- Guards one side of a small drone's camera and holds the spacers that the camera rests against. The same part serves left and right.
- Datum: top face of the deck, midway along its tongue; x forward, y up.
- Deck tongue: 6 mm long and 1.5 mm thick, its top at y = 0. It passes through this part.
- Spacers: three, M2, 4 mm across flats, at (3.4, 15.5), (7.4, 4.5) and (-9.5, 8.0).
- Lens: its foremost point is at x = 10.9, y = 7.0. It must lie behind this part's foremost point.
- Propeller tips pass outside between y = -2 and 0; there, stay within 10.5 mm fore and aft.
- A circuit board's parts reach up to y = -3.9 and must not be touched.
- The spacer screws press the part against the deck's shoulders with about 35 N.
- Yearly need: 6,000, used indoors.

A flat part with a fitted slot suits routing, and 1.5 mm glass-epoxy is stiff enough to be sprung against the deck without taking a set. It can share a sheet with the deck.

The slot is 6.1 x 1.6 mm, 0.1 mm over the tongue each way. Its corners need reliefs, since a round cutter can't leave them square. I put the lower pair into the slot's ends, which keeps the full 1.55 mm bar beneath it. The lower edge stops at y = -3.1, 0.8 mm above the board's parts.

The front edge swells to x = 13.0, about 2 mm ahead of the lens, then narrows to about 8.5 mm at propeller height. The rear spacer lies near the edge, so an ear of 3 mm radius leaves 1.9 mm round its 2.2 mm hole. Three windows take out weight between the screws.

The part in CadQuery (millimetres):

```python
"""Side plate."""

import math
import cadquery as cq

PLATE = 1.5
SCREW_HOLE = 2.2  # clearance for M2
HEX_FLATS = 4
RELIEF_R = 0.6  # corner reliefs of the routed joints
FOAM_SQUEEZE = 0.3  # share of a pad's thickness
TONGUE = 6
SIDE_OUTLINE = [(8, -3.1, 2), (9, 2, 10), (10.6, 5.8, 10), (13.4, 9.8, 1.5), (7, 17.8, 3), (0, 17.7, 20), (-7.6, 15, 2), (-10.4, 10, 0), (-8.2, 3, 2), (-7.8, -3.1, 2)]
EAR_R = 3
EAR_BLEND = 0.8
SIDE_WINDOWS = [
    [(11.6, 9.5, 1), (7, 14.3, 1), (6.3, 7.2, 1), (9, 6.6, 1)],
    [(3.6, 10.2, 0.8), (0.6, 10.6, 0.8), (-1, 5, 0.8), (1.8, 4.2, 0.8)],
    [(-2.3, 9.8, 0.6), (-4.8, 10.3, 0.6), (-6.5, 4.2, 0.6), (-3.9, 3.8, 0.6)],
]
SLOT_PLAY = 0.1
CAMERA_AT = (5.4, 10)  # forward, and above the deck
CAMERA_TILT = 20
CAMERA_BOARD = 0.8
SENDER_BOARD_X = -9
SHIELD = (1.5, 9, 8.6)
SPACER_GAP = 5.8  # from the lens to each front spacer, whose corners clear the barrel
REAR_SPACER_Z = 3.2
CAMERA_PAD = (4, 8, 2)


def turned(x, y, degrees):
    c, s = math.cos(math.radians(degrees)), math.sin(math.radians(degrees))
    return x * c - y * s, x * s + y * c


def in_cage(x, z):
    """A point of the camera's frame, as forward and above the deck."""
    dx, dz = turned(x, z, CAMERA_TILT)
    return CAMERA_AT[0] + dx, CAMERA_AT[1] + dz


SENDER_BACK = SENDER_BOARD_X - CAMERA_BOARD
REAR_SPACER_X = SENDER_BACK - SHIELD[0] - CAMERA_PAD[2] * (1 - FOAM_SQUEEZE) - HEX_FLATS / 2  # its flat squeezes the camera's pad
SPACERS = [in_cage(0, SPACER_GAP), in_cage(0, -SPACER_GAP), in_cage(REAR_SPACER_X, REAR_SPACER_Z)]


def rounded(corners):
    """A plate with an outline of (x, y, radius) corners."""
    shape = cq.Workplane("XY").polyline([c[:2] for c in corners]).close().extrude(PLATE)
    for x, y, r in corners:
        if r:
            shape = shape.edges(cq.selectors.NearestToPointSelector((x, y, PLATE / 2))).fillet(r)
    return shape


def on_ear(edge):
    """Whether an upright edge lies on the ear's rim."""
    c = edge.Center()
    return abs(math.dist((c.x, c.y), SPACERS[2]) - EAR_R) < 1e-3


def joint_slot():
    """The tongue's slot, with its corner reliefs."""
    x, y, r = (TONGUE + SLOT_PLAY) / 2, (PLATE + SLOT_PLAY) / 2, RELIEF_R
    return (
        cq.Workplane("XY", origin=(0, -PLATE / 2, 0))
        .moveTo(-x, -y)
        .lineTo(x, -y)
        .threePointArc((x + r, r - y), (x, 2 * r - y))  # the reliefs spare the bar under the slot
        .lineTo(x, y)
        .threePointArc((x - r, y + r), (x - 2 * r, y))
        .lineTo(2 * r - x, y)
        .threePointArc((r - x, y + r), (-x, y))
        .lineTo(-x, 2 * r - y)
        .threePointArc((-x - r, r - y), (-x, -y))
        .close()
        .extrude(PLATE)
    )


ear = cq.Workplane("XY").center(*SPACERS[2]).circle(EAR_R).extrude(PLATE)
plate = rounded(SIDE_OUTLINE).union(ear).edges("|Z").filter(on_ear).fillet(EAR_BLEND)
for window in SIDE_WINDOWS:
    plate = plate.cut(rounded(window))
plate = plate.cut(joint_slot())

result = plate.faces(">Z").workplane(origin=(0, 0, PLATE)).pushPoints(SPACERS).hole(SCREW_HOLE)
```
